- One of two brackets that hold the fixed end of a lift's hoisting belts off a wall plate.
- Wall plate to anchor plate: 87.5 clear. The anchor plate is welded on; at the wall, two M8 screws come through from behind, 36 apart, one above the other.
- The belts pull upward, 100 from the wall: 550 N on each bracket at rest, 1.9 kN in a braked stop.
- A strain sensor, screwed on with two M4 22 apart, sits halfway along where bending shows most.
- At the end of the stroke a 25 mm rubber buffer lands on top, 26.5 from the wall, at up to 100 mm/s.
- Four a year.

This is a short cantilever with its load upright, so I set a 60 × 20 flat bar on edge. A braked stop gives 1.9 kN × 100 mm = 190 N m, and with a section modulus of 12,000 mm³ that is 16 MPa at the wall. S235 welds to the anchor plate. The bar is sawn to 87.5, so its length places the belts.

Two M8 threads, 24 deep, go into the wall end. Prying on the top edge, the lower screw takes at most 190 N m / 48 mm = 4 kN, well under its preload. The 20 mm top face is the buffer's landing.

The sensor's two M4 threads are in the underside, the outermost fibre, at mid-length. Stiffness costs signal here: at rest the strain is only about 12 µm/m, so the sensor's resolution is to be tested.

CAD program (CadQuery, mm):

```python
"""Anchor post. Origin in the middle of the end that is welded to the anchor plate; y runs toward the wall, z up."""

import cadquery as cq

GUIDE_H = 36
GRIND = 0.5  # a face that takes a lift rail or a guide block is ground after welding
LIFT_PLATE_T = 10 - GRIND
SLIDE_TUBE_D = 60
STAGE_TUBE_D = 100
SLIDE_Y = 20
SLIDE_PLATE_Y = SLIDE_Y + SLIDE_TUBE_D
STAGE_PLATE_Y = SLIDE_PLATE_Y + LIFT_PLATE_T + GUIDE_H
STAGE_TUBE_Y = STAGE_PLATE_Y + LIFT_PLATE_T
PAD_Y = STAGE_TUBE_Y + STAGE_TUBE_D
BACK_Y = PAD_Y + LIFT_PLATE_T + GUIDE_H
IDLER_Y = STAGE_PLATE_Y + 22
IDLER_D = 62
AT_HEIGHT = 2.5
REAR_STRAND = IDLER_Y + IDLER_D / 2 + AT_HEIGHT
ANCHOR_T = 12
ANCHOR_POST = (20, 60)
ANCHOR_BOLTS = (-18, 18)
ANCHOR_POST_L = BACK_Y - REAR_STRAND - ANCHOR_T
SWITCH_BOLTS = (-11, 11)

# A hole of a thread's size is tapped.
post = (
    cq.Workplane("XY")
    .box(ANCHOR_POST[0], ANCHOR_POST_L, ANCHOR_POST[1], centered=(True, False, True))
    .faces(">Y")
    .workplane(origin=(0, 0, 0))
    .pushPoints([(0, z) for z in ANCHOR_BOLTS])
    .hole(8, 24)
    .faces("<Z")
    .workplane(origin=(0, ANCHOR_POST_L / 2, 0))
    .pushPoints([(0, y) for y in SWITCH_BOLTS])
    .hole(4, 7)  # for its strain sensor
)

result = post
```
